Two large servo motors on a robot have their plugs in an open terminal box at the rear end. Each box needs a lid that can come off for service.

1. The box's rim is 124 × 136, with corners cut off by 26. Its opening leaves a land of about 6 along the sides and 18 at the cut corners.
2. Four M5 threads, 14 deep, lie at (±42, ±48) from the motor's axis.
3. A flat rubber gasket, 0.8 thick when squeezed, covers the land.
4. Wires need 15 of height above the rim.
5. The screws' heads, ø8.5, must not stand proud, as hoses and sleeves slide over the lid.
6. Coolant jets, IP67.
7. 3,000 a year.
8. The plugs carry 230 V, so a metal lid must be earthed. The motor's case is.

At 3,000 a year a pressure die pays, and it forms the screw bays at no extra cost; a folded sheet lid would need welded corners. A380 fills a 2.5 mm wall well.

The cover follows the motor's octagon, so nothing overhangs. It is 22 mm high and leaves 19.5 mm inside for the wires. All sides have 3° of draft, and the top edge is rounded by 5 mm.

Each screw sits in a bay that is open toward the rim, on a 4 mm seat. With its 5 mm head it ends 9 mm above the rim, well below the top. An M5 × 16 then reaches 16 − 4 − 0.8 = 11.2 mm into the motor. The seats are solid down to the rim, so they carry the clamp load straight to the gasket.

The holes are cored with a slight taper, so the casting needs no drilling. Its rim does need milling: as cast it can be about 0.3 mm out of flat over its 150 mm, while the gasket, 1 mm thick when free, is squeezed by only 0.2 mm. The rim is therefore cast with 0.6 mm to spare and, after tumbling, milled flat within 0.1 mm. Powder coat comes last.

Coat and rubber would insulate the lid from the motor, and a wire that came loose could then put 230 V on it. One screw seat is therefore masked from the coat over ø10, so that the screw's head, ø8.5, bears wholly on bare metal and earths the lid through the motor's case. The model below shows the lid as finished: the 0.6 mm to spare lies under its rim, where the milling cut takes it off.

The model, in CadQuery:

```python
"""Motor cover."""

import math
import cadquery as cq


def polar(r, angle, centre=(0, 0)):
    return centre[0] + r * math.cos(math.radians(angle)), centre[1] + r * math.sin(math.radians(angle))


def grid(us, vs):
    return [(u, v) for u in us for v in vs]


MOTOR_BODY, MOTOR_CORNER = (124, 136), 26
MOTOR_COVER_HEIGHT, MOTOR_COVER_WALL, MOTOR_COVER_SEAT = 22, 2.5, 4
MOTOR_COVER_SCREWS = grid((-42, 42), (-48, 48))
# The first screw's seat is masked from the coat over a diameter of 10: its screw earths the cover through the motor's case
# The forms are drawn as finished. The casting's rim stands out by 0.6 more, which is milled off


def belt(circles, level=0, inset=0):
    """The outline of a belt that runs anticlockwise round circles (u, v, radius)."""
    circles = [(u, v, r - inset) for u, v, r in circles]
    pairs = list(zip(circles, circles[1:] + circles[:1]))
    normals = [math.degrees(math.atan2(b[1] - a[1], b[0] - a[0]) - math.acos((a[2] - b[2]) / math.dist(a[:2], b[:2]))) for a, b in pairs]
    outline = cq.Workplane("XY", origin=(0, 0, level)).moveTo(*polar(circles[0][2], normals[-1], circles[0]))
    for (a, b), before, after in zip(pairs, normals[-1:] + normals, normals):
        middle = before + (after - before) % 360 / 2
        outline = outline.threePointArc(polar(a[2], middle, a), polar(a[2], after, a)).lineTo(*polar(b[2], after, b))
    return outline.close().val()


def block(circles, start, end, draft):
    """A prism on a belt outline. It narrows by draft from start."""
    inset = (end - start) * math.tan(math.radians(draft))
    return cq.Workplane(obj=cq.Solid.makeLoft([belt(circles, start), belt(circles, end, inset)], True))


def screw_bay(spot, angle, r, start, end):
    """A bay for a screw's head, open toward the rim."""
    return block([(*spot, r), (*polar(25, angle, spot), r + 3)], start, end, -3)


def octagon(r, inset=0):
    """The corner circles of a motor's body."""
    a, b, c = MOTOR_BODY[0] / 2 - r, MOTOR_BODY[1] / 2 - r, MOTOR_CORNER - r * (2 - 2 ** 0.5)
    return [(u, v, r - inset) for u, v in ((a, c - b), (a, b - c), (a - c, b), (c - a, b), (-a, b - c), (-a, c - b), (c - a, -b), (a - c, -b))]


wall, high = MOTOR_COVER_WALL, MOTOR_COVER_HEIGHT
spots = MOTOR_COVER_SCREWS
d = 5.5
seat = MOTOR_COVER_SEAT

outside = block(octagon(9), 0, high, 3).faces(">Z").edges().fillet(5)
inside = block(octagon(9, wall), 0, high - wall, 3).faces(">Z").edges().fillet(2.5)
for s in spots:
    angle = math.degrees(math.atan2(math.copysign(1, s[1]), math.copysign(1, s[0])))
    outside = outside.cut(screw_bay(s, angle, 5.5, seat, 30))
    inside = inside.cut(screw_bay(s, angle, 5.3 + wall, -1, 30))

result = outside.cut(inside)
for x, y in spots:
    result = result.cut(cq.Workplane(obj=cq.Solid.makeCone(d / 2 + 0.25, d / 2, seat, cq.Vector(x, y, 0))))
```
